This piece carries the gas through a flanged flowmeter and supports its probe. Measured from the meter's middle, the stainless pipe flanges have 51 mm bores and sockets 57.4 mm across and 13 mm deep, with floors 165 mm away on each side. A disc 2.66 mm thick lies on the inlet floor. A saddle-shaped boss with a 19 mm bore stands on top, 32 mm downstream of the middle, and the probe passes through it. The joints must be gas-tight at a 24 bar test and last with dry gas at -30 to 200 °C. The flow direction must stay legible from both sides for the meter's life. We need 3,000 a year.

The bore has to match the flanges, and 57 x 3 stock tube gives 51 mm without boring. It is ordered to ISO 1127 class D4, which keeps it under 57.3 mm across, so that it enters the 57.4 mm sockets. I choose 304, which welds well to stainless flanges, and saw it square to 324.3 mm. That leaves 1.5 mm free at each end, between tube and socket floor or disc, so the welds can shrink without jamming it.

Hoop stress at 24 bar is 2.4 x 57 / 6 = 23 MPa. The 19 mm hole, milled through the top wall only, raises it to about 100 MPa at its edge, half of what 304 yields at.

A label would not last at 200 °C, so a flow arrow is engraved on each side, 17° above the horizontal. Its floor is flat and 0.3 mm deep at the middle. A single small barb keeps it cutting out to the barb's end, where the tube's curve has already taken 0.2 mm. The wall under it is still 2.7 mm. The tube is passivated after welding.

The part in CadQuery (millimetres):

```python
"""Flow tube."""

import cadquery as cq

FACE_TO_FACE = 350
SOCKET_FLOOR = 10
SOCKET_GAP = 1.5  # room at the tube's ends for the welds to shrink
TUBE_D, BORE = 57, 51
CONDITIONER_T = 2.66
TUBE_OUT = SOCKET_FLOOR + SOCKET_GAP - FACE_TO_FACE / 2
TUBE_IN = -TUBE_OUT - CONDITIONER_T
ARROW_L, ARROW_BARB, ARROW_RISE = 44, (9, 2.5), 17  # the flow mark, so many degrees above the axis
ARROW_W, ARROW_DEPTH = 1.6, 0.3  # engraved with an end mill
PROBE_Y = -32
PORT_D = 19
FRONT = cq.Plane(origin=(ARROW_DEPTH - TUBE_D / 2, 0, 0), xDir=(0, -1, 0), normal=(-1, 0, 0))


def make_tube(outside, inside, start, end):
    return (
        cq.Workplane("XZ", origin=(0, start, 0))
        .circle(outside / 2)
        .circle(inside / 2)
        .extrude(start - end)
    )


port = cq.Workplane("XY", origin=(0, PROBE_Y, 0)).circle(PORT_D / 2).extrude(TUBE_D)

tip, (length, height) = ARROW_L / 2, ARROW_BARB
barb = (
    cq.Workplane(FRONT)
    .polyline([(tip, 0), (tip - length, height), (tip - length, 0)])
    .close()
    .offset2D(ARROW_W / 2)
    .extrude(2 * ARROW_DEPTH)
)
arrow = (
    cq.Workplane(FRONT)
    .slot2D(ARROW_L + ARROW_W, ARROW_W)
    .extrude(2 * ARROW_DEPTH)
    .union(barb)
    .rotate((0, 0, 0), (0, 1, 0), ARROW_RISE)
)

result = (
    make_tube(TUBE_D, BORE, TUBE_OUT, TUBE_IN)
    .cut(port)
    .cut(arrow)
    .cut(arrow.mirror("YZ"))  # the second is on the +X side
)
```
